- The flat tail fin of a toy whale, fixed to the end of its swaying tail. It should lie flat, with tips that droop a little.
- Datum, mm: x aft from the tail section's pivot, y from the midline, z from the whale's keel.
- The tail section ends in a flat tongue, x 18.7 to 33.2 and 8.2 wide, with rounded corners of 3.5 at its end. Its top is at z 23.4 and it is 1.7 thick.
- A peg on the tongue, 1.8 thick and 1.1 high, stands at x 30.3.
- Above the tongue the section's body tapers to a tip: 7.8 wide at x 20.5, 4.4 at x 25.5, ending at x 27.5.
- Room: x up to 60, y up to 50 each side.
- Loads: 3 N up or down from shaking; a 70 N pull aft.
- Laid on from above. Fresh water; 100,000 a year.

I make both flukes as one piece, so that a single joint on the tongue holds them. They span 64.6 mm, are 3.6 mm thick at the middle and thin to 1.0 mm at the tips, which lie more than 3 mm lower than the root.

The joint is a half lap. A recess in the underside, 0.1 mm larger than the tongue all round for cement, takes the tongue and leaves up to 1.6 mm of plastic above it. A notch embraces the section's tapering tip, so the outline runs on without a step. A 2.0 mm hole drops over the peg and sets the position while the cement dries.

About 55 mm² of flat lap remains beside and behind the notch. A 70 N pull shears it at 1.3 MPa, even if the peg carries nothing.

ABS suits the cement, and the piece is injection moulded in a two-plate mould parted round its edge, with the gate at the root.

The model, in build123d:

```python
"""Flukes."""

import math
from bisect import bisect
from itertools import accumulate
from build123d import *

GLUE_GAP = 0.1
FLUKE = [(0, 16.5, 35.0, 23.2, 3.6), (2, 17.1, 36.6, 23.2, 3.6), (4, 17.8, 37.5, 23.1, 3.5), (10, 20.6, 37.9, 22.3, 3.2), (17, 23.7, 37.8, 21, 2.8), (24, 27.9, 38.7, 19.9, 2.4),
         (28.5, 32.0, 40.1, 19.6, 2.2), (31, 35.2, 40.5, 19.7, 2.0), (32, 37.0, 40.2, 19.8, 1.7), (32.3, 38.0, 39.6, 19.8, 1.0)]
FLUKE_FRONT = 18.7
BLADE_FULLNESS = 2.8
TANG_XS = (18.7, 33.2)
TANG_W = 8.2
TANG_Z = 23.4
FLUKE_PIN_X = 30.3
FLUKE_PIN_D = 2
FLUKE_NOTCH = [(14, 5.9), (20.5, 4.05), (25.5, 2.35), (27.7, 1.1)]


def row_on(rows, share):
    """The row that lies that share of the way along curves which pass through the given rows and never overshoot them."""
    steps = [math.hypot(b[0] - a[0], max(abs(v - u) for u, v in zip(a[1:4], b[1:4]))) for a, b in zip(rows, rows[1:])]
    rates = [[(v - u) / h for u, v in zip(a, b)] for a, b, h in zip(rows, rows[1:], steps)]
    slopes = [rates[0], *([2 * p * q / (p + q) if p * q > 0 else 0 for p, q in zip(a, b)] for a, b in zip(rates, rates[1:])), rates[-1]]
    ends = [0, *accumulate(steps)]
    k = min(bisect(ends, share * ends[-1]), len(steps)) - 1
    h = steps[k]
    t = (share * ends[-1] - ends[k]) / h
    return tuple((1 + 2 * t) * (1 - t) ** 2 * a + t * (1 - t) ** 2 * h * p + t * t * (3 - 2 * t) * b + t * t * (t - 1) * h * q for a, b, p, q in zip(rows[k], rows[k + 1], slopes[k], slopes[k + 1]))


def even(rows, count):
    return [row_on(rows, k / (count - 1)) for k in range(count)]


def skin_point(row, angle):
    """y and z of a row's outline, from -90 degrees at the keel to 90 at the crown."""
    _, half, keel, crown, mid, above, below, ridge, ridge_half = row[:9]
    c, s = math.cos(math.radians(angle)), math.sin(math.radians(angle))
    power = above if s > 0 else below
    r = (abs(c) ** power + abs(s) ** power) ** (-1 / power)
    y = half * r * c
    if s <= 0:
        return y, mid + (mid - keel) * r * s
    return y, mid + (crown - ridge - mid) * r * s + ridge * math.cos(math.pi / 2 * min(y / min(ridge_half, half), 1)) ** 2


def section(row, points):
    fine = [Vector(row[0], *skin_point(row, k / 2 - 90)) for k in range(361)]
    run = [0, *accumulate((b - a).length for a, b in zip(fine, fine[1:]))]
    spots = [(bisect(run, s := run[-1] * k / points) - 1, s) for k in range(1, points)]
    side = [fine[i] + (fine[i + 1] - fine[i]) * ((s - run[i]) / (run[i + 1] - run[i])) for i, s in spots]
    loop = [fine[0], *side, fine[-1], *(Vector(p.X, -p.Y, p.Z) for p in reversed(side))]
    shift = Vector(0, row[9] if len(row) > 9 else 0, 0)
    return Wire([Edge.make_spline([p + shift for p in loop], periodic=True, parameters=list(range(len(loop) + 1)))])


def blade_section(y, front, back, z, thickness):
    row = (y, (back - front) / 2, z - thickness / 2, z + thickness / 2, z, BLADE_FULLNESS, BLADE_FULLNESS, 0, 1, -(front + back) / 2)
    return Plane.XY.rotated((0, 0, 90)) * section(row, 20)


def blade(rows, count):
    """A fin or fluke that reaches out along +Y."""
    return Solid.make_loft([blade_section(*row) for row in even(rows, count)])


def mirrored(half):
    return [*half, *((x, -y) for x, y in reversed(half))]


def tang_outline(gap=0):
    with BuildSketch() as outline:
        with Locations((TANG_XS[0] - 10 * gap, 0)):
            Rectangle(TANG_XS[1] - TANG_XS[0] + 11 * gap, TANG_W + 2 * gap, align=(Align.MIN, Align.CENTER))
        fillet(outline.vertices().group_by(Axis.X)[-1], 3.5 + gap)
    return outline.sketch


def extrude_from(outline, z, amount, taper=0):
    with BuildPart() as prism:
        with BuildSketch(Plane.XY.offset(z)):
            add(outline)
        extrude(amount=amount, taper=taper)
    return prism.part


with BuildPart() as flukes:
    add(blade(FLUKE, 22))
    mirror(about=Plane.XZ)
    split(bisect_by=Plane.YZ.offset(FLUKE_FRONT))
    with BuildSketch(Plane.XY.offset(20)):  # embraces the tip of the tail section's body
        Polygon(*reversed(mirrored(FLUKE_NOTCH)), align=None)
        with Locations((FLUKE_PIN_X, 0)):
            Circle(FLUKE_PIN_D / 2)
    extrude(amount=10, mode=Mode.SUBTRACT)
    add(extrude_from(tang_outline(GLUE_GAP), TANG_Z, -4), mode=Mode.SUBTRACT)

result = flukes.part
```
